In a robot's shoulder, the inner race of a slim bearing must be held firmly against the output flange; measure from the race's face on that flange towards the gear. The race is 8 mm wide, with a 100 mm bore and 105 mm outside, and the flange's pilot fills the first 3 mm of its bore; twelve M3 screws on a 94 mm circle, the first at 0°, come through the flange and end at 8.75 mm. A flexing gear cup of Ø81 passes through the middle, the fixed housing is Ø110 inside, and the gear's fixed ring starts at 16 mm, but the heads of its twelve M4 screws, on a 102 mm circle, stand out to 12 mm. The joint tilts the bearing with up to 240 N m, gear grease surrounds everything, and the yearly need is 500.

To clamp the race, the part must pull on its far face and never bottom on the flange. I turn a stepped ring from C45. Steel suits the short M3 threads, and the grease protects it from rust.

The nose is Ø99.97 and enters the race by 4.7 mm. It stops 0.3 mm short of the flange's pilot, so all the screw force goes through the race. The 0.03 mm of play takes retaining compound. The lip is Ø104 and 3 mm thick, so it bears on the inner race alone.

An Ø85 bore leaves 2 mm round the gear cup. Twelve M3 threads run through the ring, and the screws engage about 5.4 mm. Under 240 N m the worst screw sees about 4 × 240 / (12 × 0.094) = 850 N. Tightening to 1 N m gives roughly 1 / (0.2 × 0.003) = 1,670 N, so the joint stays closed.

CAD program (FreeCAD, mm):

```python
"""Shoulder clamp ring. It draws the bearing's inner race against the output flange, and stays clear of the flange itself.
Z is the joint's axis and points towards the gear; the race's face on the flange lies at z = -78.5."""

import math
import FreeCAD as App
import Part
from FreeCAD import Vector

LEAD_IN = 0.5
BAND_RIM = 1
RUNNING_GAP = 0.8
band = 13
out = 100
gear_count = 12
BEARING_BOND = 0.03
LAND_OVER = 1.7
land = 104
seal = (112, 5)
front_z = -out + band + BAND_RIM + RUNNING_GAP
land_z = front_z + seal[1] + LAND_OVER
CUP_ROOM = 85
SLIM_BEARING = (100, 116, 8)
SLIM_PILOT = 3
CLAMP_GAP = 0.3
CLAMP_LIP = 3
CLAMP_CIRCLE = 94
CLAMP_SCREW = (3, 16)
CLAMP_Z = land_z + SLIM_BEARING[2]
Z = Vector(0, 0, 1)


def turned(profile):
    """A half section revolved about Z. A corner is (r, z)."""
    points = [Vector(r, 0, z) for r, z in profile]
    face = Part.Face(Part.makePolygon(points + points[:1]))
    return face.revolve(Vector(0, 0, 0), Z, 360)


def polar(r, angle, z=0):
    return Vector(r * math.cos(math.radians(angle)), r * math.sin(math.radians(angle)), z)


def spaced(count, start=0.5):
    return [360 / count * (k + start) for k in range(count)]


pilot, nose, back = (SLIM_BEARING[0] - BEARING_BOND) / 2, land_z + SLIM_PILOT + CLAMP_GAP, CLAMP_Z + CLAMP_LIP

ring = turned([
    (CUP_ROOM / 2, nose + LEAD_IN),
    (CUP_ROOM / 2 + LEAD_IN, nose),
    (pilot - LEAD_IN, nose),
    (pilot, nose + LEAD_IN),
    (pilot, CLAMP_Z),
    (land / 2, CLAMP_Z),
    (land / 2, back),
    (CUP_ROOM / 2, back),
])

screw_holes = [
    Part.makeCylinder(CLAMP_SCREW[0] / 2, back - nose + 2, polar(CLAMP_CIRCLE / 2, a, nose - 1), Z)
    for a in spaced(gear_count, 0)
]

result = ring.cut(screw_holes)
Part.show(result)
```
